This part joins a robot's elbow gear to the moving outer arm, with as little mass as possible, under 56 N m of peak torque and 220 N m of tilt. Taking the motor-side face of an 80 mm bearing ring as zero and the motor's side as positive, a steel cup round that ring ends at +4.0 mm with eight tapped M4 holes on an 88 mm circle, the arm offers a 98 mm bore that ends in a flat seat at +28 mm, and a fixed toothed ring of 70 mm seats at +25.3 mm by twelve M3 screws on a 62 mm circle. Eight M4 screws come through the arm's seat on an 84 mm circle, 20° and 35° to either side of the arm's axis at both ends; inside turn a 58 mm disc up to +4 mm and a 50.4 mm gear cup beyond it, in grease, the ring's width varies by 0 to -0.1 mm, and 400 are made a year.

It moves with the arm, so it is aluminium, and the many small threads call for 7075. Being round, it is turned from hollow bar and then drilled.

A spigot enters the steel cup and presses the bearing's outer ring. The shoulder behind it stops 0.3 mm short of the cup, so the ring always takes the whole clamp force. An O-ring groove in the spigot keeps the grease in.

The cup's screws pass through from the motor's side. Their heads are sunk 4.5 mm, because that face seats against the arm.

The toothed ring is centred in a 70 mm recess, 2.7 mm deep. Peak torque puts 56 / 0.031 = 1.8 kN on its circle. Twelve M3 screws at about 2 kN each hold 3.6 kN by friction at 0.15, twice that. Their threads are 10 mm deep.

The bore is 67.3 mm round the disc and 55 round the gear cup. Outside, 0.12 mm of play lets the housing slide into the arm.

CAD program (CadQuery, mm):

```python
"""J2 housing, for the elbow. The brief's zero, the bearing ring's motor-side face, lies at z = -26 here, and the motor's side is toward -Z."""

import math
import cadquery as cq

PILOT_PLAY, BODY_PLAY = 0.03, 0.12  # taken off a spigot that centres in a bore, and off a gear housing that slides into base or arm
PITCH = {3: 0.5, 4: 0.7}
TAP_DRILL = {3: 2.5, 4: 3.3}
CLEAR = {4: 4.5}
TAP_RUN_OUT = 4  # pitches drilled beyond a blind thread


def ring_of(pcd, angles):
    return [(pcd / 2 * math.cos(math.radians(a)), pcd / 2 * math.sin(math.radians(a))) for a in angles]


def evenly(count, start=0):
    return [start + 360 * k / count for k in range(count)]


J2_SEAT_WALL = 8  # what is left of the outer arm's top over the elbow's gear, whose seat is milled all round into the extruded ceiling
INNER_TOP, OUTER_TOP = 177 + 61, 250 + 50

CAP_SUNK = 4.5
CAP_SUNK_D = 7.5
GEAR_TAP = 10
CLAMP_GAP = 0.3
CAP_SPIGOT = 4
CUP_FLOOR = 1
DISC_T = 4
CORD_GROOVE, CORD_DEPTH, CORD_FROM = 2, 1.2, 2.25

bearing = (50, 80, 13, 64.3, 4.9)
cap_h, cap_pcd = 11, 88
body_d, room_d = 98, 55
housing_low = INNER_TOP - OUTER_TOP + J2_SEAT_WALL
spline_d, spline_pcd, spline_m = 70, 62, 3
cup_l = 21.3
adapter_screws = ring_of(84, [a + b for a in (0, 180) for b in (-35, -20, 20, 35)])

# The joint's zero is the output face; the stations below it run toward the motor.
cap_top = -1
neck_low = cap_top - cap_h
bearing_top = neck_low - CUP_FLOOR
bearing_low = bearing_top - bearing[2]
cap_end = bearing_low - CAP_SPIGOT
housing_top = cap_end - CLAMP_GAP
cup_face = bearing_low - DISC_T
cord_z = bearing_low - CORD_FROM
spline_seat = cup_face - cup_l
cap_screws = ring_of(cap_pcd, evenly(8))
spline_screws = ring_of(spline_pcd, evenly(12))


def chamfered(points):
    """The corners of a half section (r, z) or (r, z, chamfer), with each chamfer drawn out."""
    drawn = []
    for before, p, after in zip(points[-1:] + points[:-1], points, points[1:] + points[:1]):
        if len(p) == 2:
            drawn.append(p)
        else:
            drawn += [tuple(p[i] + (q[i] - p[i]) * p[2] / math.dist(p[:2], q[:2]) for i in (0, 1)) for q in (before, after)]
    return drawn


def under(z):
    return cq.Workplane(cq.Plane(origin=(0, 0, z), xDir=(1, 0, 0), normal=(0, 0, -1)))


def tapped(body, plane, points, m, depth):
    body = body.copyWorkplane(plane).pushPoints(points).hole(m, depth)
    return body.copyWorkplane(plane).pushPoints(points).hole(TAP_DRILL[m], depth + TAP_RUN_OUT * PITCH[m])


def cord_groove():
    """For the O-ring on the spigot that presses the bearing's outer ring, upward."""
    spigot, floor = bearing[1] / 2 - PILOT_PLAY / 2, bearing[1] / 2 - CORD_DEPTH
    low, high = cord_z - CORD_GROOVE / 2, cord_z + CORD_GROOVE / 2
    return [(spigot, low), (floor, low), (floor, high), (spigot, high)]


def housing_section():
    seat, body, spline = bearing[1] / 2, body_d / 2 - BODY_PLAY / 2, spline_d / 2
    relief = bearing[3] / 2 + 1.5  # the shoulder touches the outer ring only
    spigot = seat - PILOT_PLAY / 2
    return [
        (relief, bearing_low),
        (relief, cup_face - 1),
        (room_d / 2, cup_face - 1),
        (room_d / 2, spline_seat),
        (spline, spline_seat),
        (spline, housing_low, 0.4),
        (body, housing_low, 1),
        (body, housing_top, 0.5),
        (spigot, housing_top),
        *cord_groove(),
        (spigot, bearing_low, 0.3),
    ]


housing = cq.Workplane("XZ").polyline(chamfered(housing_section())).close().revolve(360, (0, 0, 0), (0, 1, 0))
housing = tapped(housing, under(spline_seat), spline_screws, spline_m, GEAR_TAP)
housing = tapped(housing, under(housing_low), adapter_screws, 4, GEAR_TAP)
housing = (
    housing.copyWorkplane(under(housing_low))
    .pushPoints(cap_screws)
    .cboreHole(CLEAR[4], CAP_SUNK_D, CAP_SUNK)
)

result = housing
```
